- Insulates the copper in one stator slot of a 400 V generator from the steel core.
- Slot, with radii from the machine's axis: 11 mm wide at radius 151.5, widening to 14.8 mm at the floor, radius 181.5. Floor corners have a 3 mm radius. The mouth toward the bore is 3.5 mm wide, under tooth tips.
- The core is 175 mm long, and the slot leans 6.4° along it.
- Coils: eight bundles of seventeen 1.25 mm wires, fed in through the mouth. They bend away sideways beyond the core's ends.
- After winding, a closure strip 9.8 mm wide and 0.4 mm thick is pushed in lengthwise under the tooth tips. No gap may open between it and the liner.
- Voltage to the core: 231 V running, 4 kV impulse.
- The winding is class H, 180 °C, and is impregnated with varnish.
- 57,600 a year.

Insulation here competes with copper for room, so the liner should be thin, and it should have no joint where wire can touch steel.

Aramid paper stands 180 °C and soaks up varnish. At 0.3 mm the impulse stresses it to 4,000 / 0.3 = 13 kV/mm, less than half of what such paper withstands. It fills about 6% of the slot.

One piece, die-cut and folded hot, follows both walls and the floor. Its outer bends match the 3 mm floor corners, so it lies against the steel. At the top two lips turn in under the tooth tips as far as the 3.5 mm mouth, which stays open for the wires. The closure later slides in beneath the lips, and each laps it by about 3 mm.

The liner is 187 mm long. In the leaning slot it stands out about 5.4 mm at each end, where the coils bend over the core's sharp edge.

CAD program (CadQuery, mm):

```python
"""Slot liner. Its lips turn in under the tooth tips, and lap the closure by 3 a side."""

import cadquery as cq

CORE_L = 175
SLOT_MOUTH = 3.5
SLOT_TOP_R = 151.5
SLOT_FLOOR_R = 181.5
SLOT_TOP_W = 11
SLOT_FLOOR_W = 14.8
SLOT_CORNER = 3
LINER_T = 0.3
LINER_CUFF = 6

LINER_L = CORE_L + 2 * LINER_CUFF

# The outside of the liner, as a full bar
liner = (
    cq.Workplane("XY")
    .polyline([
        (SLOT_TOP_R, -SLOT_TOP_W / 2),
        (SLOT_FLOOR_R, -SLOT_FLOOR_W / 2),
        (SLOT_FLOOR_R, SLOT_FLOOR_W / 2),
        (SLOT_TOP_R, SLOT_TOP_W / 2),
    ])
    .close()
    .extrude(LINER_L / 2, both=True)
    .edges("|Z and >X").fillet(SLOT_CORNER)
    .edges("|Z and <X").fillet(2 * LINER_T)
)

# Hollow from end to end, then open between the lips
liner = liner.faces("|Z").shell(-LINER_T)
mouth = cq.Workplane("XY", origin=(SLOT_TOP_R, 0, 0)).box(4 * LINER_T, SLOT_MOUTH, LINER_L + 2)

result = liner.cut(mouth)
```
